A cover is needed for the electronics of a field robot, under a payload deck whose supports pass through it. Taking the centreline, the middle of the wheelbase and the body's top face as zero, that face ends 218 mm to each side, 294 behind and 332.5 ahead, with its front corners cut off from about (149, -332.5) to (218, -288), and the tops of two lamp pods run on level ahead of it to about (±125, -348); supports 14 mm in diameter stand at ±116, -263; ±139.4, -262.5; ±157.8, -250.5; ±178.8, 242; ±178.8, 264; and ±188, 201, between an aluminium frame whose top is at 41.9 and blocks that bear down at 45.5, with rubber rings, 21 mm across, squeezed to 1.6 mm on the frame. Foam round the body's edge, 4 to 12 mm inside the lid's rim, pushes up with about 80 N in all on a separate 2 mm ASA flange, which is bonded inside the rim with its underside at 3.5; rain and sun fall on it, and 50 are made a year.

The deck's load passes through the supports, so the lid only has to shed water and resist 80 N of foam, about 7 N at each support. I form it from ASA sheet over a raised tool, then trim, drill and paint it. One sheet gives a top without seams.

Between frame and blocks there are 3.6 mm. The rings take 1.6, which leaves a 2 mm wall. The rim is 439 x 629.5 mm and hangs 1.5 mm outside the body at sides and tail, as a drip edge. It stops 2 mm above the body's top face, so it never rests there.

The sides lean in by 3 degrees, so the lid comes off the tool. Sloping facets lead down from the crown at the front, and outer edges are rounded by 3 mm.

The twelve holes are 17 mm, which leaves 1.5 mm round each support for growth in the sun. Opposite corner supports stand up to 615 mm apart; from 20 to 60 °C the ASA grows 2.3 mm over that length (0.095 mm per metre and kelvin), and the aluminium frame, at 40 °C, 0.3 mm. So the lid needs 1.0 mm at each end, before any forming error; 15.5 mm holes would leave only 0.75 mm. A hole's edge comes at most 10 mm from its support's middle, still on the ring, which reaches 10.5. Pushed over by the full 1.5 mm, the rim comes level with the body's side, and no further in.

The part in build123d (millimetres):

```python
"""Lid. Here z counts up from the ground: the body's top face, the brief's zero, lies at z = 341.5."""

from math import radians, tan
from build123d import *

POD_CORNER = (145, -360)
POD_ANGLE = 33
LID_PLAN = [(146, -334), (219.5, -287), (219.5, 295.5)]
LID_Z, LID_BAND_Z, LID_TOP_Z, LID_WALL, LID_EDGE_R, LID_DRAFT = 343.5, 366.5, 387, 2, 3, 3
SPACER_D = 14
LID_CROWN, LID_FACET_Y = [(139.5, -311.5), (198, -274)], -70
BRACKET_FRONT, BRACKET_REAR = (165.5, -282.5), (209.8, 253)
BLOCK_SCREWS = [(-11, 31), (11, 31)]
BRACE_EYES = [(116, -263), (188, 201)]
X, Y, Z = Vector(1, 0, 0), Vector(0, 1, 0), Vector(0, 0, 1)
DOWN = (Align.CENTER, Align.CENTER, Align.MAX)
POD = Plane((*POD_CORNER, 0), X.rotate(Axis.Z, POD_ANGLE), (-Y).rotate(Axis.Z, POD_ANGLE))


def outline(points, plane=Plane.XY):
    """A closed sketch; a point's third number rounds that corner."""
    with BuildSketch(plane) as sketch:
        Polygon(*[p[:2] for p in points], align=None)
        for p in points:
            if len(p) > 2:
                fillet(sketch.vertices().sort_by_distance((*p[:2], 0))[0], p[2])
    return sketch.sketch


def whole(half):
    """Half an outline and its mirror image."""
    return [*half, *[(-p[0], *p[1:]) for p in reversed(half)]]


def beside(points, distance, closed=False):
    """The same polygon, moved to its left."""
    p = [Vector(q) for q in points]
    n = [Z.cross((b - a).normalized()) for a, b in zip(p, p[1:] + p[:1] * closed)]
    pairs = zip(n[-1:] + n, n) if closed else zip(n[:1] + n, n + n[-1:])
    return [tuple(q + (a + b) * (distance / (1 + a.dot(b))))[:2] for q, (a, b) in zip(p, pairs)]


def sites(plane, points, lift=0):
    """Places for holes and screws on a face; each z points out of it."""
    return [Plane(plane.from_local_coords((u, v, lift)), plane.x_dir, plane.z_dir) for u, v in points]


def mirrored(places):
    flip = lambda v: Vector(-v.X, v.Y, v.Z)
    return [Plane(flip(p.origin), -flip(p.x_dir), flip(p.z_dir)) for p in places]


def both(places):
    return places + mirrored(places)


def rod(places, d, length, mode=Mode.ADD):
    with Locations(*places):
        Cylinder(d / 2, length, align=DOWN, mode=mode)


def drill(places, d, depth):
    rod(places, d, depth, Mode.SUBTRACT)


def lid_plan(inset, z):
    return outline(beside(whole(LID_PLAN), inset, closed=True), Plane.XY.offset(z))


BRACKETS = both([Plane((*BRACKET_FRONT, 0), POD.x_dir, POD.z_dir), Plane((*BRACKET_REAR, 0), Y, X)])
BLOCK_SCREW_AT = [tuple(b.from_local_coords((u, 0, -d)))[:2] for b in BRACKETS for u, d in BLOCK_SCREWS]
BRACE_SCREW_AT = whole(BRACE_EYES)
LID_HOLE = SPACER_D + 3  # in the sun the lid outgrows the frame by 1.0 at the outermost supports


def lid_body(inset):
    """The lid's facets, moved in by inset, and running on below its rim."""
    lean = lambda z: (z - LID_Z) * tan(radians(LID_DRAFT))  # draft
    band = [Vector(*p, LID_BAND_Z) for p in beside(whole(LID_PLAN), lean(LID_BAND_Z), closed=True)]
    crown = [Vector(*p, LID_TOP_Z) for p in LID_CROWN]
    tip = Vector(LID_PLAN[1][0] - lean(LID_TOP_Z), LID_FACET_Y, LID_TOP_Z)
    facets = [Plane(a, z_dir=(b - a).cross(c - a)) for a, b, c in ((band[-1], band[0], crown[0]), (band[0], band[1], crown[0]), (band[1], tip, crown[1]))]
    low, high = LID_Z - 10, LID_TOP_Z - LID_EDGE_R
    with BuildPart() as body:
        loft([lid_plan(LID_EDGE_R + lean(z), z) for z in (low, high)], ruled=True)
        for facet in facets + mirrored(facets[1:]):
            split(bisect_by=facet.offset(-LID_EDGE_R), keep=Keep.BOTTOM)
        offset(amount=LID_EDGE_R - inset, kind=Kind.ARC)
    return body.part


with BuildPart() as piece:
    add(lid_body(0))
    add(lid_body(LID_WALL), mode=Mode.SUBTRACT)
    split(bisect_by=Plane.XY.offset(LID_Z))
    drill(sites(Plane.XY, BLOCK_SCREW_AT + BRACE_SCREW_AT, LID_TOP_Z), LID_HOLE, 2 * LID_WALL)

result = piece.part
```
